- Job: carries a robot's head and turns it ±90 degrees on the neck. One needed.
- Datum: z up the neck's axis.
- Bearings: two 12 x 21 x 5 ball bearings in a fixed column, at z = 37 to 42 and 78 to 83. Their outer rings bear on shoulders between them. The head must not rock or lift off.
- A fixed plate with an 18 mm hole lies from z = 83 to 89.
- Drive: a belt pulley with a 14 mm D-bore (flat 0.5 deep), from z = 90 to 99.4. It is fitted from below and bonded.
- Head: a fork stands at z = 110, held by four M3 screws on a 19 mm square.
- Load: a head of up to 3 kg, its centre 150 mm above the upper bearing; 4 N m peak on the pulley, whose belt pulls 233 N.

Everything is round and on one axis, so the shaft is turned in one piece from 7075 bar. The diameters grow upward, 12, 14, 18 and 34 mm, so bearings and pulley all go on from below.

The 14 mm step rests on the upper bearing's inner ring, which is pressed on a 12.01 seat. Below it the shaft is 11.98, so the lower inner ring can slide. A ring nut on an M12 x 1 thread at the foot pushes that ring up: it preloads both bearings and keeps the head on.

The pulley sits on the 14 mm part against the 18 mm shoulder, and a milled flat carries its torque. The bond keeps it from sinking onto the fixed plate, 1 mm below. The 34 mm flange, 6 thick, is tapped for the fork's screws.

At the upper bearing, head and belt bend the shaft by 4.4 + 3.3 = 7.7 N m. With the 8 mm bore that is about 57 MPa.

The model, in build123d:

```python
"""Yaw shaft."""

from math import pi
from types import SimpleNamespace
from build123d import *

BALL_BEARINGS = {"6805": (25, 37, 7, 28.8), "6803": (17, 26, 5, 19.9), "6703": (17, 23, 4, 19.2), "6801": (12, 21, 5, 14.9), "686": (6, 13, 5, 8.2),
                 "688": (8, 16, 5, 10.4), "696A": (6, 16, 5, 9.2)}  # bore, outside, width, inner ring
PRESS = 0.02
PILOT = 0.02  # play of a bearing ring that slides
LEAD_IN = 0.4
X, Y, Z = Vector(1, 0, 0), Vector(0, 1, 0), Vector(0, 0, 1)
UP = (Align.CENTER, Align.CENTER, Align.MIN)


def both(*points):
    """Each point and its mirror image across x = 0."""
    return [(side * x, y) for x, y in points for side in (1, -1)]


def corners(x, y):
    return both((x, y), (x, -y))


def frame(origin, z=Z, x=X):
    return Plane(Vector(origin), x_dir=Vector(x), z_dir=Vector(z)).location


def spots(face, points):
    """Places on a face, z pointing out of it. A face is a Location, or (normal, coordinate) with points in the two other coordinates."""
    if isinstance(face, Location):
        return [face * Pos(*p) for p in points]
    normal, at = face
    k = [abs(v) for v in normal].index(1)
    return [frame((*p[:k], at, *p[k:]), normal, X if k else Y) for p in points]


def turned(*profile, plane=Plane.XY, mode=Mode.ADD):
    """Revolves a profile of (diameter, z) points; a third number breaks that corner by a chamfer."""
    points = []
    for before, here, after in zip(profile[-1:] + profile[:-1], profile, profile[1:] + profile[:1]):
        a, b, c = (Vector(p[0] / 2, p[1]) for p in (before, here, after))
        points += [b + (n - b).normalized() * here[2] for n in (a, c)] if len(here) > 2 else [b]
    with BuildSketch(Plane(plane.origin, x_dir=plane.x_dir, z_dir=-plane.y_dir)) as section:
        Polygon(*points, align=None)
    revolve(section.sketch, axis=Axis(plane.origin, plane.z_dir), mode=mode)


def outline(points, mode=Mode.ADD):
    """A polygon in the open sketch; a third number rounds that corner."""
    if sum(a[0] * b[1] - b[0] * a[1] for a, b in zip(points, points[1:] + points[:1])) < 0:
        points = points[::-1]
    with BuildSketch() as shape:
        Polygon(*(p[:2] for p in points), align=None)
        for p in points:
            if len(p) > 2 and p[2]:
                fillet(shape.vertices().sort_by_distance(p[:2])[0], p[2])
    add(shape.sketch, mode=mode)


def across(axis, at):
    """The sketch plane square to an axis; it takes the two other coordinates."""
    return Plane.YZ.offset(at) if axis == X else Plane.XZ.offset(-at) if axis == Y else Plane.XY.offset(at)


def disc(d, start, end, at=((0, 0),), axis=Z, mode=Mode.ADD):
    with Locations(*spots((axis, start), at)):
        Cylinder(d / 2, end - start, align=UP, mode=mode)


def bore(d, start, end, at=((0, 0),), axis=Z):
    disc(d, start, end, at, axis, Mode.SUBTRACT)


def slab(points, start, end, axis=Z, mode=Mode.ADD, draw=outline):
    with BuildSketch(across(axis, start)) as shape:
        draw(points)
    extrude(shape.sketch, end - start, dir=axis, mode=mode)


def pocket(points, start, end, axis=Z):
    slab(points, start, end, axis, Mode.SUBTRACT)


def box(x0, x1, y0, y1, radius=0):
    return [(x0, y0, radius), (x1, y0, radius), (x1, y1, radius), (x0, y1, radius)]


FLAT = 0.5


def belt(name, pitch, teeth, between, width, bores, finish="#b8432e rubber"):
    small, large = (count * pitch / pi for count in teeth)
    return SimpleNamespace(name=name, pitch=pitch, teeth=teeth, small=small, large=large, between=between, width=width, bores=bores, finish=finish)


NECK_BELT = belt("Neck", 3, (18, 36), 35, 8, (6, 14))
PULLEY_RIM = 0.7
FORK_HEIGHT, FORK_BOLTS = 30, corners(9.5, 9.5)
NECK = 140  # height of the joint in the head's fork, whose foot lies FORK_HEIGHT lower
NECK_COLUMN, YAW_BEARINGS, YAW_PLATE, YAW_PULLEY = 34, (37, 78), (83, 89), 90
YAW_THREAD = (12, 1, 32.5, 37.5)

land, shoulder, end = BALL_BEARINGS["6801"][0] + PRESS / 2, YAW_PULLEY + NECK_BELT.width + 2 * PULLEY_RIM, NECK - FORK_HEIGHT
sliding, tip = BALL_BEARINGS["6801"][0] - PILOT, YAW_THREAD[2]
with BuildPart() as shaft:
    turned((8, tip), (sliding, tip, 0.7), (sliding, YAW_BEARINGS[1] - 1), (land, YAW_BEARINGS[1] - 0.5), (land, YAW_PLATE[0]), (14, YAW_PLATE[0], 0.2), (14, shoulder), (18, shoulder), (18, end - 6),
           (NECK_COLUMN, end - 6, LEAD_IN), (NECK_COLUMN, end, LEAD_IN), (8, end))
    pocket(box(-8, 8, 7 - FLAT, 8), YAW_PLATE[0], shoulder)
    bore(3, end - 6, end, FORK_BOLTS)

result = shaft.part
```
